In the rear hitch of a model tractor, each lift arm hangs its lower link on a piece like this one, which has a pivot at both ends.

- Pivot centres: 51.9 mm apart.
- Arm and link, each 5 mm thick, both lie on its outer side, 0.3 mm away. Each turns on a brass sleeve, 5 mm in diameter, that comes through it from outside and ends 0.6 mm below this piece's outer face. The sleeves must not turn in this piece.
- An M3 screw passes through each sleeve and reaches 5 mm past its end.
- Load: 10 N in normal lifting if one side takes it all; about 85 N if the implement is caught and the servo stalls.
- Dry use, dust from floors.
- Two per tractor, 60 a year.

The rod is a flat tie, printed solid in PETG so that its layers run from eye to eye.

The bar is 5 × 5 mm, or 25 mm². Each eye is 9 mm across, and beside the 4 mm insert and the sleeve's seat about 24 mm² remain. In a stall that gives 3.5 MPa of pull. Arm and link pull 5.3 mm to one side, which adds up to 85 × 5.3 / 20.8 = 22 MPa of bending; PETG bears about 35 along its layers.

Each eye has a seat 5.1 mm in diameter and 0.6 mm deep, which centres the sleeve's end. Behind it lies an M3 heat-set insert. The screw clamps the sleeve against the insert, so the sleeve stands still and the arm or link turns on brass. The hole goes right through the 5 mm thickness, so the screw's tip has room.

Both seats are on the same face, and the piece fits either side of the tractor.

The part in CadQuery (millimetres):

```python
"""Lift rod."""

import math

import cadquery as cq

INSERT_D = 4
LEAD_IN = 0.4
SLEEVE_HOLE = 5.1
SEAT_DEPTH = 0.6
ROCKSHAFT_X = 10
ROCKSHAFT_Z = 59
LINK_T = 5
EYE_R = 4.5
LIFT_ARM = 25
LINK_X = 8
LINK_Z = 17
LINK_PIN = 29
LINK_DROOP = 20
LIFT_ROD_RUN = cq.Vector(LINK_X - ROCKSHAFT_X - LIFT_ARM, 0, LINK_Z - ROCKSHAFT_Z) + cq.Vector(
    LINK_PIN * math.cos(math.radians(LINK_DROOP)), 0, -LINK_PIN * math.sin(math.radians(LINK_DROOP))
)
LIFT_ROD_L = LIFT_ROD_RUN.Length


def seat(body, places, d):
    """A shallow seat that locates a sleeve, over the hole of its insert."""
    return (
        body.faces(">Z")
        .workplane(origin=(0, 0, 0))
        .pushPoints(places)
        .cboreHole(INSERT_D, d, SEAT_DEPTH)
        .faces(">Z")
        .edges(cq.selectors.RadiusNthSelector(0))
        .chamfer(LEAD_IN / 2)
    )


eyes = [(0, 0), (LIFT_ROD_L, 0)]
rod = (
    cq.Workplane("XY")
    .pushPoints(eyes)
    .circle(EYE_R)
    .extrude(LINK_T)
    .union(cq.Workplane("XY").box(LIFT_ROD_L, LINK_T, LINK_T, centered=(False, True, False)))
)
rod = seat(rod, eyes, SLEEVE_HOLE)

result = rod
```
